This lid closes the gear chamber of a robot's side brush and carries its motor. Take the brush axis as origin, in mm. The chamber is a smooth outline round three axes: radius 20.8 at (0, 0), 12.6 at (−14.4, −18.4) and 12 at (−9.6, −31.6), with walls 2 thick. Screws of 2.2 go into bosses at (−15.3, 18.2), (15, −19.2) and (−30, −19.8). A fixed 2 mm gear pin stands on the second axis; it rises 2.25 above the chamber's walls and ends in a chamfer of 0.2. Its moulded gear has a gate stub at radius 3.3. The motor stands outside on the third axis. It has a boss of 6.4 and two M3 holes 17 apart on a line at 20°, threaded 3.5 deep, for screws 5 long. Peak load on the pin is 24 N. 50,000 a year, in dust.

A flat ABS plate 2.4 mm thick does all three jobs: it covers the chamber, steadies the gear pin and seats the motor. It follows the outer edge of the chamber's walls, with small ears at the screws.

The pin's hole is 2.05 mm with a lead-in, so the lid finds the pin as it goes down. Less the 0.3 mm lead-in and the pin's chamfer, the pin bears on 2.25 − 0.3 − 0.2 = 1.75 mm of the hole. If half of the 24 N reaches the lid, the hole's wall sees 12/(2 × 1.75) = 3.4 N/mm².

A 6.5 mm hole centres the motor by its boss. The heads of its screws are sunk 0.4 mm on the gear side. That leaves 2 mm under them, so the 5 mm screws get 3 mm of thread and don't reach the end of the holes. A ring groove 0.5 mm deep at radius 3.3 lets the gear's gate stub run free.

CAD program (build123d, mm):

```python
"""Brush drive lid. The brush axis is at (113, 86) here, not at the origin; z = 0 is the face toward the gears, and the motor stands on the other."""

import math
from build123d import *

WALL = 2.4
THIN = 2.0
DRAFT = 0.6
CLEAR = 3.2
SMALL_BOSS = 5
SMALL_CLEAR = 2.4
PINION, FIRST_WHEEL, FIRST_PINION = (0.5, 10, 0.3), (0.5, 46, -0.3), (0.6, 12, 0.3)
BRUSH_WHEEL = (0.6, 66, -0.3)
HUB_GATE = 3.3
GATE_GROOVE = (1.8, 0.5)
BRUSH_AT = (113, 86)
BRUSH_FIRST_ANGLE, BRUSH_MOTOR_ANGLE = 232, 290


def lean(height, angle=DRAFT):
    return height * math.tan(math.radians(angle))


def step(point, length, angle):
    return point[0] + length * math.cos(math.radians(angle)), point[1] + length * math.sin(math.radians(angle))


def heading(a, b):
    return math.degrees(math.atan2(b[1] - a[1], b[0] - a[0]))


def apart(gear, mate):
    """Centre distance of two gears."""
    return gear[0] * ((gear[1] + mate[1]) / 2 + gear[2] + mate[2])


def upward(edges):
    face = Face(Wire(edges))
    return face if face.normal_at().Z > 0 else -face


def outline(*corners):
    """A polygon; a third number rounds that corner."""
    points, ends = [Vector(c[0], c[1]) for c in corners], []
    for k, corner in enumerate(corners):
        p, r = points[k], corner[2] if len(corner) > 2 else 0
        u, v = (points[k - 1] - p).normalized(), (points[(k + 1) % len(points)] - p).normalized()
        half = math.radians(u.get_angle(v)) / 2
        ends.append((p + u * (r / math.tan(half)), p + (u + v).normalized() * (r / math.sin(half) - r), p + v * (r / math.tan(half))) if r > 0 else (p, None, p))
    edges = []
    for (first, mid, last), following in zip(ends, ends[1:] + ends[:1]):
        if mid is not None:
            edges.append(Edge.make_three_point_arc(first, mid, last))
        if (following[0] - last).length > 1e-6:
            edges.append(Edge.make_line(last, following[0]))
    return upward(edges)


def disc(d, at=(0, 0)):
    return Pos(*at) * upward([Edge.make_circle(d / 2)])


def belt(*circles):
    """The outline stretched round circles (x, y, r), which are listed anticlockwise."""
    pairs = list(zip(circles, circles[1:] + circles[:1]))
    normals = [heading(a, b) - math.degrees(math.acos((a[2] - b[2]) / math.dist(a[:2], b[:2]))) for a, b in pairs]
    edges = []
    for k, (a, b) in enumerate(pairs):
        first, sweep = normals[k - 1], (normals[k] - normals[k - 1]) % 360
        edges.append(Edge.make_three_point_arc(*(step(a, a[2], first + sweep * t) for t in (0, 0.5, 1))))
        edges.append(Edge.make_line(step(a, a[2], normals[k]), step(b, b[2], normals[k])))
    return upward(edges)


def prism(face, z0, z1, draft=DRAFT):
    """A sketch drawn from z0 to z1, narrowing toward z1."""
    solid = Solid.extrude(Pos(0, 0, z0) * face, (0, 0, z1 - z0))
    if not draft:
        return solid
    sides = [f for f in solid.faces() if f.bounding_box().size.Z > abs(z1 - z0) / 2]
    return solid.draft(sides, Plane((0, 0, z0), z_dir=(0, 0, math.copysign(1, z1 - z0))), draft)


def turned(*profile, at=(0, 0)):
    """A half section (r, z) turned about an upright axis."""
    return Pos(*at) * Solid.revolve(Location(Plane.XZ) * outline(*profile), 360, Axis.Z)


def cone(d, z0, z1, at=(0, 0), draft=DRAFT):
    return turned((0, z0), (d / 2, z0), (d / 2 - lean(abs(z1 - z0), draft), z1), (0, z1), at=at)


def bore(d, z0, z1, at=(0, 0), lead=0.4):
    """A straight hole with a lead-in at z0."""
    return turned((0, z0), (d / 2 + lead, z0), (d / 2, z0 + math.copysign(lead, z1 - z0)), (d / 2, z1), (0, z1), at=at) if lead else cone(d, z0, z1, at, 0)


def pad(faces, z0, z1, draft=DRAFT, mode=Mode.ADD):
    add([prism(face, z0, z1, draft) for face in (faces if isinstance(faces, list) else [faces])], mode=mode)


def holes(points, d, z0, z1, lead=0.4):
    add([bore(d, z0, z1, at, lead) for at in points], mode=Mode.SUBTRACT)


def cut(*solids):
    add(list(solids), mode=Mode.SUBTRACT)


BRUSH_FIRST = step(BRUSH_AT, apart(FIRST_PINION, BRUSH_WHEEL), BRUSH_FIRST_ANGLE)
BRUSH_MOTOR = step(BRUSH_FIRST, apart(PINION, FIRST_WHEEL), BRUSH_MOTOR_ANGLE)
BRUSH_SCREWS = [step(BRUSH_AT, 23.8, 130), step(BRUSH_AT, 24.4, -52), step(BRUSH_FIRST, 15.6, 185)]
MOTOR_SCREWS = [(0, 8.5), (0, -8.5)]  # 370 motor: two M3 holes 17 apart
MOTOR_SINK = 0.4  # the heads of its screws are sunk, for 3 mm of thread


def brush_chamber(gap=0):
    return belt((*BRUSH_AT, 20.8 + gap), (*BRUSH_FIRST, 12.6 + gap), (*BRUSH_MOTOR, 12 + gap))


def gate_grooves(points, r, z, way):
    """Rings in a wall, in which the stub of a gear's gate runs free."""
    half, floor = GATE_GROOVE[0] / 2, z + way * GATE_GROOVE[1]
    cut(*[turned((r - half, z), (r - half + 0.2, floor), (r + half - 0.2, floor), (r + half, z), at=at) for at in points])


def motor_screws(at, angle):
    return [step(at, y, angle + 90) for _, y in MOTOR_SCREWS]


def motor_holes(at, angle, face, heads):
    """For a 370 motor's boss and screws, through a wall from the motor's face to the side of the heads."""
    holes([at], 6.5, face, heads, 0)
    holes(motor_screws(at, angle), CLEAR, face, heads, 0)
    holes(motor_screws(at, angle), 6, heads, heads + math.copysign(MOTOR_SINK, face - heads), 0)


with BuildPart() as lid:
    pad([brush_chamber(THIN)] + [disc(SMALL_BOSS + 1, at) for at in BRUSH_SCREWS], 0, WALL, 0)
    holes(BRUSH_SCREWS, SMALL_CLEAR, WALL, 0, 0)
    holes([BRUSH_FIRST], 2.05, 0, WALL, 0.3)
    gate_grooves([BRUSH_FIRST], HUB_GATE, 0, 1)
    motor_holes(BRUSH_MOTOR, BRUSH_MOTOR_ANGLE, WALL, 0)

result = lid.part
```
